- Carries torque along a robot's forearm, from a belt pulley at the rear to a reducer at the front. It is the outermost of three shafts on one axis.
- All places are measured from its rear end face:
  - pulley, bore 45 mm: 0 to 20
  - ball bearing, bore 45 mm: 28 to 40
  - shrunk-on seal ring, bore 45 mm: 681 to 706
  - reducer's input sleeve, bore 45 mm: 754 to 796
- A 30 mm shaft runs through it over its whole length and turns independently.
- 11 N m continuously, 20 N m at peak, both ways; up to 3,000 rpm.
- Greased and oiled inside the arm, no water.
- 100 a year.

Every neighbour has a 45 mm bore, so one straight diameter does for all of them. Hollow shafting comes hardened and ground to h6, and only has to be cut to 796 mm, chamfered at the front and given two key seats. Turning it from bar would mean boring 800 mm deep for nothing.

The 35 mm bore leaves 2.5 mm all round the inner shaft. The wall is then 5 mm. Ordinary keys would cut too far into it, so I use low ones, 6 × 4 mm, in seats 2.5 mm deep, one under the pulley and one in the reducer's sleeve. Half the wall remains. Even if the tube were that thin all round, 20 N m would give under 4 MPa.

Speed is no concern either. Between bearing and reducer the tube would whirl at about 12,600 rpm, four times what it runs.

The model, in CadQuery:

```python
"""Roll shaft."""

import cadquery as cq

KEY_L, KEY_W, KEY_H, KEY_SEAT = 14, 6, 4, 2.5  # low keys, as the hollow shafts' walls take no larger; hubs are ordered to suit
d, bore, length = 45, 35, 796
keys = (10, 781)
SHAFT_NOSE = (0.4, 1)

part = (
    cq.Workplane("XZ")
    .polyline([
        (bore / 2, 0),
        (d / 2, 0),
        (d / 2, length - SHAFT_NOSE[1]),
        (d / 2 - SHAFT_NOSE[0], length),
        (bore / 2, length),
    ])
    .close()
    .revolve(360, (0, 0, 0), (0, 1, 0))
)

key_seats = (
    cq.Workplane("YZ", origin=(d / 2 - KEY_SEAT, 0, 0))
    .pushPoints([(0, z) for z in keys])
    .slot2D(KEY_L, KEY_W, 90)
    .extrude(KEY_H)
)

result = part.cut(key_seats)
```
